Eight of these on each of two facing jaws reach between conveyor rollers, through 60 mm gaps, and carry a bag of up to 50 kg from below. Measured from the jaw's pivot along the upright part, whose axis passes 20 mm inside the pivot, two bars hold each one at 88 and 182 mm; both are 20 mm deep there and bored to suit, and the upper one has a screw with a 5.5 mm point that can enter from the outside. With the jaw shut the upright part leans 9° inward, the part under the bag must lie level with its top 260 mm below the pivot, and it has about 190 mm before it would meet the finger opposite; the jaw can press 110 N onto each tip. We need 4,800 a year.

A bent rod does the job in one piece, with no joint to catch a bag. The bend is 81°: with the upright leaning 9°, that brings the lower part level.

The tip load bends the rod most at the lower bar, with 110 N × 0.2 m = 22 N m. In a 16 mm rod that is 55 MPa, so 6061-T6 is enough, and sixteen weigh 3.4 kg against almost 10 kg in steel. This counts on the fingers sharing the load; one that took a whole jaw's force would bend.

In the T6 state the rod could crack at this bend. It is bent soft, freshly solution-treated and quenched, round a 32 mm radius, twice its diameter, and aged afterwards; annealed rod would not harden in ageing.

A 5.6 mm cross hole takes the screw's point, so the finger can neither drop out nor turn. It sits at the upper bar, where the bending has faded. The ends have 3 mm chamfers to slide under a bag without tearing it, and anodising resists the grit.

The model, in OpenSCAD:

```openscad
// Finger. The origin lies on the upright part's axis, beside the jaw's pivot and 20 mm inside it; x runs down that part, and the lower part points to -y.

$fn = 96;

JAW_OPEN = 36;
JAW_SWING = 45;
FINGER_D = 16;
FINGER_TOP = 66;
FINGER_KNEE = 275;
TINE = 190;
FINGER_R = 32;
FINGER_EDGE = 3;
FINGER_BEND = 90 + JAW_OPEN - JAW_SWING;  // the tines lie level when shut
BAR_AT = [88, 182];
FINGER_HOLE = 5.6;

setback = FINGER_R * tan(FINGER_BEND / 2);  // from the knee's corner to the ends of its bend
eps = 0.01;

// A straight length along z, chamfered at its far end and sunk into the bend by eps.
module straight(length) {
    hull() {
        translate([0, 0, -eps])
            cylinder(d = FINGER_D, h = length - FINGER_EDGE + eps);
        cylinder(d = FINGER_D - 2 * FINGER_EDGE, h = length);
    }
}

module bend() {
    translate([FINGER_KNEE - setback, -FINGER_R, 0])
        rotate([0, 0, 90 - FINGER_BEND])
            rotate_extrude(angle = FINGER_BEND, $fn = 240)
                translate([FINGER_R, 0])
                    circle(d = FINGER_D, $fn = 96);
}

module finger() {
    difference() {
        union() {
            translate([FINGER_KNEE - setback, 0, 0])
                rotate([0, -90, 0])
                    straight(FINGER_KNEE - setback - FINGER_TOP);
            bend();
            translate([FINGER_KNEE, 0, 0])
                rotate([0, 0, -FINGER_BEND])
                    translate([setback, 0, 0])
                        rotate([0, 90, 0])
                            straight(TINE - setback);
        }
        translate([BAR_AT[0], 0, 0])
            rotate([90, 0, 0])
                cylinder(d = FINGER_HOLE, h = 2 * FINGER_D, center = true);
    }
}

finger();
```
